Job: the second reduction, 2.5 to 1, in the wheel drive of a robot vacuum. There are two drives in each, so 200,000 gears a year.

Both neighbours are acetal, module 0.6, 20 degrees, with axes 12.6 away on opposite sides. Heights count from the lower thrust face.

- Driver: 12 teeth, profile shift +0.3, from -0.3 to 6.4. Its own wheel, 18.7 across, passes under our gear from -3.3 to -0.3.
- Driven wheel: 30 teeth, shift -0.3, from 3.5 to 6.5. It overhangs our gear.
- Pin: fixed steel, 2 mm.
- Thrust faces: plastic posts 4.6 across, 10 apart.

The gear turns at about 740 rpm both ways. At the peak the driven mesh carries 9.5 N and the driving one 3.8 N. It is greased once for life and should run quietly.

Since both neighbours are acetal, this gear is nylon: unlike plastics wear less on each other and run more quietly. Wheel and pinion are moulded as one piece.

The wheel has 30 teeth with -0.3 shift and meets the driver's 12. It is 3 high, which leaves about 0.4 below the driven wheel that passes over it. The pinion has 12 teeth with +0.3 shift, which thickens their roots. At the peak they bear about 9.5 / (3 x 0.6 x 0.3) = 18 MPa.

The pinion continues to 9.7, so its end serves as the upper thrust face with 0.3 of play in the 10 gap. The 2.2 bore leaves 0.2 on the pin, for grease and the moulding's tolerance. Damp does not close it: when nylon swells, the bore of a free gear grows too.

A ring-shaped recess 1.2 deep in the wheel's underside hides the gate's scar. It starts at radius 3, outside the 2.3 radius of the post, and its depth keeps the scar off the driver's wheel below, so the scar cannot rub.

The model, in CadQuery:

```python
"""Middle gear: a wheel and a pinion in one piece of nylon, so that unlike plastics mesh."""

from math import acos, cos, radians, sin, tan
import cadquery as cq

MODULE, SHIFT, BACKLASH = 0.6, 0.3, 0.1
PINION_TEETH = 12
CLUSTER_TEETH = 30
GEAR_FACE = 3
OUTPUT_FACE = 6
GEAR_LEVEL = 3.4
ROOT_R = 0.18
RECESS_R, RECESS_DEPTH = (3, 6.4), 1.2  # the gear is gated in this recess, clear of its thrust face
CLUSTER_H = GEAR_LEVEL + OUTPUT_FACE + 0.3


def turned(profile):
    """Revolves a profile of (radius, z) about the Z axis."""
    return cq.Workplane("XZ").polyline(profile).close().revolve(360, (0, 0), (0, 1))


def teeth_of(count, shift, phase=0):
    """Involute teeth of 20 degrees with full round roots; phase 0 puts a tooth on +x, 0.5 a gap."""
    pitch = MODULE * count / 2
    base, root, tip = pitch * cos(radians(20)), pitch + MODULE * (shift - 1.25), pitch + MODULE * (shift + 0.9)
    involute = lambda r: tan(acos(min(base / r, 1))) - acos(min(base / r, 1))
    at_pitch = (MODULE * (radians(90) + 2 * shift * tan(radians(20))) - BACKLASH / 2) / (2 * pitch)
    half = lambda r: at_pitch + involute(pitch) - involute(r)
    step = radians(360 / count)
    foot = root + ROOT_R
    knee = max(base, foot)

    def point(r, way, turn):
        angle = step * (turn + phase) + way * half(r)
        return r * cos(angle), r * sin(angle)

    wheel = cq.Workplane("XY").moveTo(*point(foot, -1, 0))
    for k in range(count):
        if knee > foot:
            wheel = wheel.lineTo(*point(knee, -1, k))
        wheel = (
            wheel.threePointArc(point((knee + tip) / 2, -1, k), point(tip, -1, k))
            .lineTo(*point(tip, 1, k))
            .threePointArc(point((knee + tip) / 2, 1, k), point(knee, 1, k))
        )
        if knee > foot:
            wheel = wheel.lineTo(*point(foot, 1, k))
        wheel = wheel.threePointArc(point(root, 0, k + 0.5), point(foot, -1, k + 1))
    return wheel.close()


gear = teeth_of(CLUSTER_TEETH, -SHIFT, 0.5).extrude(GEAR_FACE)
gear = gear.union(teeth_of(PINION_TEETH, SHIFT).extrude(CLUSTER_H))

inner, outer = RECESS_R
gear = gear.cut(turned([(inner, 0), (outer, 0), (outer - 0.3, RECESS_DEPTH), (inner + 0.3, RECESS_DEPTH)]))

# a straight hole with a lead-in at the mouth
bore, lead = 2.2, 0.2
gear = gear.cut(
    turned([(0, 0), (bore / 2 + lead, 0), (bore / 2, lead), (bore / 2, CLUSTER_H), (0, CLUSTER_H)])
)

result = gear
```
